- Slewing shoulder of a small six-axis arm. Datum: centre of its underside; z is the slewing axis.
- Below: a plate with a 79.96 mm spigot 3 mm high, six M6 threads on a 166 mm circle, and a 6 mm dowel 83 mm out that stands 8 mm proud.
- The shoulder axis is level, along y, 118 mm up.
- At y = +50 a drive is seated: body 95 mm, reaching 86 mm inward, twelve M4 screws on 102 mm.
- At y = -53 a bearing ring, 100 x 10 mm, is held by a clamp with six M3 screws on 111 mm.
- The arm's fork turns ±110° round it, with inner faces at y = ±54, recessed over drive and clamp, and a cross tube 85 mm from the shoulder axis. Just past either end, a urethane buffer on the tube strikes the rim of the foot disc.
- A 12 mm cable bundle rises from below into the drive space.
- Two 4 mm pins set the joints' zero. One drops through the foot disc into the base, 81.5 mm out at -30° from x; the other comes through the fork into the bearing's end, 56 mm below the shoulder axis.
- Peak torque 137 N m about y, 98 about z; 140 N of weight.
- Indoors, on view. Ten a year.

A hollow level barrel on a hollow neck, with wide machined seats: a casting suits this. Ten a year pay for sand patterns, not for dies. A356 is sound and machines well.

The barrel is 124 mm across with 6.5 mm walls. The neck is a 100 x 92 mm box. At 137 N m it sees under 3 MPa, so the walls follow stiffness and metal flow. The neck spreads into a disc 204 mm across, with level seats cut for the heads of the six M6 screws.

One core forms the whole inside. It is held at three mouths: underside, drive seat and bearing seat. The same openings pass drive and cables. The mould parts at x = 0 with 1.5° draft, and machined faces have 2.5 mm of stock. On the underside the draft makes that 4.5 mm at the parting and 1.8 mm at the disc's edge; on the barrel's ends, 4 mm and 2.4 mm.

The drive's bore is 95.05 mm. The bearing's is 99.97, a press fit, and 9.9 deep, so the ring stands 0.1 proud for its clamp. Both end rings are thick and need risers and chills. So does the disc, which is thicker still: up to 24 mm at the foot of the neck, and 28 mm as cast.

The part in CadQuery (millimetres):

```python
"""Turret. z = 0 is the underside of the arm's base; the turret's own underside lies at z = 172."""

import math
import cadquery as cq

PITCH = {3: 0.5}
CORE = {3: 2.5}
CLEAR = {4: 4.5, 6: 6.6}
LEAD = 0.5  # lead-in chamfer of bores and spigots
TIGHT = 0.03  # off a bore that takes an outer ring (N7)
DOWEL = 6
DRAFT = 1.5
STOCK = 2.5  # on cast faces that are machined
SHOULDER_Z = 290
UNIT_25_PCD, UNIT_25_N, UNIT_25_SCREW = 102, 12, 4
LARGE_CAN = 95
SEAT_PLAY = 0.05  # of a can in its link
ZERO_D, ZERO_DEPTH, ZERO_J1, ZERO_J2 = 4, 6, (81.5, -30), 56
SWING_Z = 161
SWING_T = 11
SWING_PILOT = 80
SWING_PCD = 166
SWING_SCREWS, SWING_DOWEL = (0, 60, 120, 180, 240, 300), 90
DISC_R, DISC_RIM, DISC_TOP, SCREW_PAD = 102, 11, 25, 9
NECK, NECK_R, NECK_BLEND, TURRET_WALL = (100, 92), 20, 12, 6.5
BARREL_R, J2_SEAT, TURRET_SIDE = 62, 50, 53
J2_BEARING = (80, 100, 10)
CLAMP_PCD, CLAMP_SCREWS, CLAMP_NIP = 11, 6, 0.1  # pcd: over the outer ring's size; the ring stands proud by the nip


def polar(r, angle):
    return r * math.cos(math.radians(angle)), r * math.sin(math.radians(angle))


def flipped(spots):
    """As they lie when seen from behind."""
    return [(x, -y) for x, y in spots]


def seat(plane, *steps):
    """A stepped bore from (diameter, depth) pairs, with a lead-in at its mouth."""
    points, above = [(0, 0), (steps[0][0] / 2 + LEAD, 0)], LEAD
    for d, depth in steps:
        points += [(d / 2, -above), (d / 2, -depth)]
        above = depth
    points.append((0, -above))
    bore = cq.Workplane("XZ").polyline(points).close().revolve(360, (0, 0), (0, 1))
    return bore.val().moved(cq.Location(plane))


SWING_TOP = SWING_Z + SWING_T
SWING_FACE = cq.Plane(origin=(0, 0, SWING_TOP), xDir=(1, 0, 0), normal=(0, 0, -1))
J2_FACE = cq.Plane(origin=(0, J2_SEAT, SHOULDER_Z), xDir=(0, 0, 1), normal=(0, 1, 0))
J2_FAR_FACE = cq.Plane(origin=(0, -TURRET_SIDE, SHOULDER_Z), xDir=(0, 0, 1), normal=(0, -1, 0))


def turret_outside():
    """As cast, parted at x = 0."""
    x, y = NECK[0] / 2, NECK[1] / 2
    y_end = y - x * math.tan(math.radians(DRAFT))
    neck = (
        cq.Workplane("XY", origin=(0, 0, SWING_TOP + 8))
        .polyline([(x, -y_end), (x, y_end), (0, y), (-x, y_end), (-x, -y_end), (0, -y)])
        .close()
        .extrude(SHOULDER_Z - SWING_TOP - 8)
        .edges("|Z and (>X or <X)")
        .fillet(NECK_R)
    )
    rim_z = SWING_TOP + DISC_RIM + 2
    disc = (
        cq.Workplane("XZ")
        .polyline([
            (0, SWING_TOP),
            (DISC_R, SWING_TOP),
            (DISC_R, rim_z),
            (NECK[0] / 2 - 10, SWING_TOP + DISC_TOP),
            (0, SWING_TOP + DISC_TOP),
        ])
        .close()
        .revolve(360, (0, 0), (0, 1))
        .edges(cq.selectors.NearestToPointSelector((0, 0, rim_z)))
        .fillet(7)
    )
    barrel = cq.Workplane(J2_FACE).circle(BARREL_R).extrude(-(J2_SEAT + TURRET_SIDE))
    return (
        neck.union(disc)
        .edges()
        .filter(
            lambda e: SWING_TOP + DISC_RIM + 5 < e.BoundingBox().zmin
            and e.BoundingBox().zmax < SWING_TOP + DISC_TOP + 1
        )
        .fillet(NECK_BLEND)
        .union(barrel)
    )


def turret_room():
    inner, pilot = BARREL_R - TURRET_WALL, SWING_PILOT / 2 - STOCK
    barrel = (
        cq.Workplane(J2_FACE)
        .workplane(offset=-12)
        .circle(inner)
        .extrude(-(J2_SEAT - 12 + TURRET_SIDE - 13))
        .edges("%CIRCLE")
        .fillet(5)
    )
    neck = (
        cq.Workplane("XY", origin=(0, 0, SWING_TOP + 10))
        .rect(NECK[0] - 2 * TURRET_WALL, NECK[1] - 2 * TURRET_WALL - 6)
        .extrude(SHOULDER_Z - 20 - SWING_TOP - 10)
        .edges("|Z")
        .fillet(NECK_R - 4)
    )
    mouth = cq.Workplane("XY", origin=(0, 0, SWING_TOP - 30)).circle(pilot - 2).extrude(42)
    return barrel.union(neck).union(mouth)


turret = turret_outside().cut(turret_room())

turret = (
    turret.cut(seat(SWING_FACE, (SWING_PILOT, 4)))
    .copyWorkplane(cq.Workplane(SWING_FACE))
    .pushPoints([polar(SWING_PCD / 2, -SWING_DOWEL)])
    .hole(DOWEL, 9)
    .pushPoints(flipped([polar(*ZERO_J1)]))
    .hole(CLEAR[ZERO_D], DISC_TOP)
    .copyWorkplane(cq.Workplane("XY", origin=(0, 0, SWING_TOP + SCREW_PAD + 14)))
    .pushPoints([polar(SWING_PCD / 2, a) for a in SWING_SCREWS])
    .cboreHole(CLEAR[6], 13, 14)
)

turret = (
    turret.cut(seat(J2_FACE, (LARGE_CAN + SEAT_PLAY, 13)))
    .copyWorkplane(cq.Workplane(J2_FACE))
    .polarArray(UNIT_25_PCD / 2, 0, 360, UNIT_25_N)
    .hole(UNIT_25_SCREW, 13)
)

turret = (
    turret.cut(seat(J2_FAR_FACE, (J2_BEARING[1] - TIGHT, J2_BEARING[2] - CLAMP_NIP), (J2_BEARING[1] - 4, 14)))
    .copyWorkplane(cq.Workplane(J2_FAR_FACE))
    .polarArray((J2_BEARING[1] + CLAMP_PCD) / 2, 30, 360, CLAMP_SCREWS)
    .cboreHole(CORE[3], 3, 8, 8 + 3 * PITCH[3])
    .pushPoints([(-ZERO_J2, 0)])
    .hole(ZERO_D, ZERO_DEPTH)
)

result = turret
```
